A 2 kg battery slides onto this top plate of a survey quadcopter; arm hinges and posts are screwed beneath. Rain falls on it. Sizes in mm from its centre, nose at −y.

- Hull below: half-widths 50 (nose, y −146), 56 (flanks), 63 (tail, y 164); tail bevels 22 × 28. Diagonal stubs 34 wide, cut off at radius 124; folded arms stop against the deck at radius 143.
- M3: (±59.4,±59.4), (±35,−123), (±46,127), (0,−68), (±25,141), (±43,141).
- Hinges, M2.5: radii 114.5 and 136, 12.3 either side of each diagonal; 165 N in-plane each.
- 2.2 tapping screws from below: (±40.3,±25), (±40.3,±75), (±17.3,112), (±17.3,126).
- Lid 71 × 167 at (0,19.5), needing M3 threads at (±22,−60), (±22,99). Under it, access to a controller (0,−18) and terminals (±10,85).
- Battery tooth, 16 wide, in y −120.3 to −108.3; pulls forward with 36 N.
- Plug holes, 10 mm: (28,118), (−34,118). Lead duct 21.4 × 12.4 at (0,152.5).
- 120 yearly.

Everything that meets the deck does so through flat faces and holes, so it is one laser-cut sheet of 1.5 mm 6061-T6, painted for the weather. A hinge's 165 N spreads over four M2.5 screws: 165 / (4 × 2.5 × 1.5) = 11 MPa.

The outline stays 0.5 to 3 mm inside the hull's, except at the ends of the stubs. These reach radius 143 mm, where the folded arms rest, and so stand 19 mm out beyond the hull.

Two windows, 56 × 50 and 66 × 88 mm, give access to the controller and terminals. A 10 mm bar between them ties the two sides together, and 8 mm corner radii ease the stress. The lid overlaps the windows by at least 2.5 mm. Its screws need clinch nuts, in drilled 4.2 mm holes, because the sheet is too thin to tap.

The tooth's slot is 19 × 12 mm, which leaves 1.5 mm on each side. Its front edge holds the battery at 36 / (16 × 1.5) = 1.5 MPa.

The model, in CadQuery:

```python
"""Deck."""

from math import cos, radians, sin, sqrt
import cadquery as cq

SHEET = 1.5
AZIMUTHS = (315, 45, 135, 225)  # arms 1 to 4
STUB_END = 143
DECK_PLAN = dict(nose_x=48, nose_y=-143, nose_r=6, flank=55, stub=16.5, tail_x=62, tail_y=162)
TAIL_BEVEL = (22, 28)
PLAY = 0.2
M3_CLEAR, M25_CLEAR, CLINCH_HOLE = 3.4, 2.9, 4.2
GROMMET_HOLE = 10  # passes an SMA or JST-GH plug; the slit grommet follows it
TAPPING_CLEAR = 2.6
STUB_POST_R = 84
NOSE_POST, TAIL_POST = (35, -123), (46, 127)
KEEL_POST = (0, -68)  # over the front leg
DECK_WINDOWS = [(56, 50, -30), (66, 88, 49)]  # width, length, y: service openings under the battery
LID_Y = 19.5
LID_SCREW = (22, 79.5)
PIVOT_R = 155
FORK_SCREWS = [(x, y) for x in (-40.5, -19) for y in (-12.3, 12.3)]
LINER = 1.2
MAST_X = 34
MAST_Y = 141
MAST_SCREW_X = 9
PUCK_GROMMET, COAX_GROMMET = (28, 118), (-34, 118)
BOX_Y = (-108, 104)
CATCH_T = 12
CATCH_PLAY = 0.3
CATCH_Y = BOX_Y[0] - CATCH_T / 2 - CATCH_PLAY
TOOTH_W = 16
RAIL_X = 40.3
RAIL_SCREWS = (-75, -25, 25, 75)
XT_SCREW_X = 17.3
XT_SCREW_Y = (112, 126)
XT_WAY, XT_WAY_Y = (19, 10), 152.5


def turned(x, y, angle):
    a = radians(angle)
    return x * cos(a) - y * sin(a), x * sin(a) + y * cos(a)


def both_sides(x, y):
    return [(x, y), (-x, y)]


STUB_POSTS = [turned(STUB_POST_R, 0, a) for a in AZIMUTHS]
HULL_POSTS = both_sides(*NOSE_POST) + both_sides(*TAIL_POST)
DECK_POSTS = STUB_POSTS + HULL_POSTS + [KEEL_POST]
FORK_HOLES = [turned(PIVOT_R + x, y, a) for a in AZIMUTHS for x, y in FORK_SCREWS]
MAST_HOLES = [(x + dx, y) for x, y in both_sides(MAST_X, MAST_Y) for dx in (-MAST_SCREW_X, MAST_SCREW_X)]
POSTS = DECK_POSTS + MAST_HOLES  # each mast foot is screwed through the deck into two standoffs
LID_HOLES = [p for side in (-1, 1) for p in both_sides(LID_SCREW[0], LID_Y + side * LID_SCREW[1])]
RAIL_HOLES = [p for y in RAIL_SCREWS for p in both_sides(RAIL_X, y)]
XT_HOLES = [p for y in XT_SCREW_Y for p in both_sides(XT_SCREW_X, y)]


def rounded(corners):
    """A sheet with a polygon outline through (x, y) or (x, y, corner radius)."""
    sheet = cq.Workplane("XY").polyline([c[:2] for c in corners]).close().extrude(-SHEET)
    for x, y, *radius in corners:
        if radius:
            corner = cq.selectors.NearestToPointSelector((x, y, -SHEET / 2))
            sheet = sheet.edges("|Z").edges(corner).fillet(radius[0])
    return sheet


def symmetric(half):
    """The corners on +x, then their mirror images."""
    return half + [(-x, *rest) for x, *rest in reversed(half)]


def body_plan(nose_x, nose_y, nose_r, flank, stub, tail_x, tail_y, end=STUB_END):
    """Nose, four stubs and tail, seen from above."""
    skew = stub * sqrt(2)
    return rounded(symmetric([
        (nose_x, nose_y, nose_r), (nose_x, -nose_x - skew, 6),
        turned(end, -stub, -45), turned(end, stub, -45), (flank, skew - flank, 4),
        (flank, flank - skew, 4), turned(end, -stub, 45), turned(end, stub, 45),
        (tail_x, tail_x + skew, 3), (tail_x, tail_y - TAIL_BEVEL[1], 12),
        (tail_x - TAIL_BEVEL[0], tail_y, 12)]))


def window(width, length, y, radius):
    """A cutter for a rounded opening on the centre line."""
    return (cq.Workplane("XY", origin=(0, y, 0))
            .rect(width, length).extrude(-SHEET)
            .edges("|Z").fillet(radius))


deck = body_plan(**DECK_PLAN)
for width, length, y in DECK_WINDOWS:
    deck = deck.cut(window(width, length, y, 8))
# the battery catch drops in here
deck = deck.cut(window(TOOTH_W + 3, CATCH_T, CATCH_Y, 0.5))
# the socket holder lines this way of the battery's leads
way_x, way_y = (size + 2 * (LINER + PLAY) for size in XT_WAY)
deck = deck.cut(window(way_x, way_y, XT_WAY_Y, 3 + LINER + PLAY))

for places, d in ((POSTS, M3_CLEAR), (FORK_HOLES, M25_CLEAR), (LID_HOLES, CLINCH_HOLE),
                  (RAIL_HOLES + XT_HOLES, TAPPING_CLEAR), ([PUCK_GROMMET, COAX_GROMMET], GROMMET_HOLE)):
    deck = deck.faces(">Z").workplane(origin=(0, 0, 0)).pushPoints(places).hole(d)

result = deck
```
